- Keeps the inner rings of two wheel bearings apart on a fixed axle, so that they can't creep together.
- The axle is 50 mm in diameter and smooth.
- The bearings are sealed 6310s. Their outer rings stand against hub shoulders 77.8 mm apart.
- The balls must not be loaded sideways by the fit. Side thrust leaves outward through one bearing and never crosses this part.
- The hub's bore around it is 98 mm.
- It stands still while the hub turns.
- Eighty a year are needed.

If this sleeve were shorter than the distance between the hub's shoulders, the inner rings could be pushed together and load the balls. So it is made 77.8 mm long, with a tolerance of nothing under and 0.1 mm over.

The bore is 50.5 mm, a quarter of a millimetre clear of the axle all round, so it slides on. The outside is 62 mm. That gives a wall of 5.75 mm, which bears on the inner rings and stays well away from the turning hub.

C45 tube is turned at both ends, which squares the two faces that matter. Chamfers of 1 mm keep burrs off the bearings. Blackening is enough protection between two sealed bearings.

CAD program (CadQuery, mm):

```python
"""Axle spacer. Between the inner races; as long as the hub is between its shoulders, or up to 0.1 longer."""

import cadquery as cq

HALF = 630
SKIRT_T = 12
SIDE_T = 20
INNER = HALF - SKIRT_T
LEG_INNER = 414
AXLE_PLATE_T = 10
AXLE_RING_T = 16
LOAD_SPAN = INNER - LEG_INNER - SIDE_T
AXLE_SHOULDER, END_FLOAT = LOAD_SPAN / 2 - AXLE_PLATE_T, 0.2  # the plates stop on the axle's shoulders; rings, inner races and spacer float between them
LOAD_SEAT = AXLE_SHOULDER - END_FLOAT / 2 - AXLE_RING_T - 27


def sleeve(bore, d, z0, z1, lead=1):
    """A ring with chamfered ends."""
    return (
        cq.Workplane("XY", origin=(0, 0, z0))
        .circle(d / 2)
        .circle(bore / 2)
        .extrude(z1 - z0)
        .faces("|Z")
        .edges()
        .chamfer(lead)
    )


spacer = sleeve(50.5, 62, -LOAD_SEAT, LOAD_SEAT)

result = spacer
```
